- This part sits under the front of a heater's stainless deck. It holds that edge down and keeps it from bowing.
- Datum: the deck's underside, z 0; x 0 at the case centre, front towards −x.
- The deck in front of its opening is a flat band 84 mm wide and 1.2 mm thick, 316 mm long.
- The lower case has a fixed flange, 160 mm long and 1.2 mm thick. Its top is at z 0 and its rear edge at x −92.6.
- The cover is lowered 8 mm behind its place and slides forward. In that travel it must come down 2 mm onto a soft seal; the fitter can press on it to start.
- Allow 80 N upward from the seal.
- Free room with the cover in place: forward to the case's front wall at x −100, back to x −70, down to z −27, and y ±186.
- Yearly need: 1,000.

One folded strip can do both jobs. It is 304 stainless, 1.2 mm thick, so it spot welds to a stainless deck without a corrosion couple. It is cut by laser and bent twice.

- The front tongue is 10 mm long and slopes down at 15°. The fitter presses the deck down 0.6 mm to start it under the flange. Over the last 5.2 mm of slide it draws the deck down by another 5.2 × tan 15° = 1.4 mm.
- The tongue meets the flange 4.6 mm from its bend. Over 160 mm of contact, 80 N gives 80 × 4.6 / 38 = 10 MPa, which is slight.
- A land, flat for 12 mm between the bends, takes the spot welds.
- Behind it a web turns down 18 mm. The deck's flat band has a second moment of only 84 × 1.2³ / 12 = 12 mm⁴; the web alone adds about 580 mm⁴.
- At 360 mm the strip runs past both ends of the 316 mm opening.

CAD program (CadQuery, mm):

```python
"""Cover clip. Its origin is the tongue's bend, at the middle of the sheet: x -88.0, z -0.6 from the brief's datum."""

import math

import cadquery as cq

T = 1.2
CLIP_L, CLIP_LAND, CLIP_WEB, CLIP_TONGUE, CLIP_ANGLE = 360, 14, 18, 10, 15
INSIDE = 1  # inside bend radius, in sheet thicknesses

# Its tongue wedges under the base's front flange, and its web stiffens the deck
angle = math.radians(CLIP_ANGLE)
tip = (-CLIP_TONGUE * math.cos(angle), -CLIP_TONGUE * math.sin(angle))
dx, dz = -T / 2 * math.sin(angle), T / 2 * math.cos(angle)  # half the sheet, across the tongue
miter = T / 2 * math.tan(angle / 2)

clip = (
    cq.Workplane("XZ")
    .polyline(
        [
            (tip[0] + dx, tip[1] + dz),
            (-miter, T / 2),
            (CLIP_LAND + T / 2, T / 2),
            (CLIP_LAND + T / 2, -CLIP_WEB),
            (CLIP_LAND - T / 2, -CLIP_WEB),
            (CLIP_LAND - T / 2, -T / 2),
            (miter, -T / 2),
            (tip[0] - dx, tip[1] - dz),
        ]
    )
    .close()
    .extrude(CLIP_L / 2, both=True)
)

# Inside, then outside, of the two bends
clip = (
    clip.edges("|Y")
    .edges(cq.selectors.BoxSelector((0, -1, -T), (CLIP_LAND, 1, 0)))
    .fillet(INSIDE * T)
)
clip = clip.edges("|Y").edges(">Z").fillet((INSIDE + 1) * T)

result = clip
```
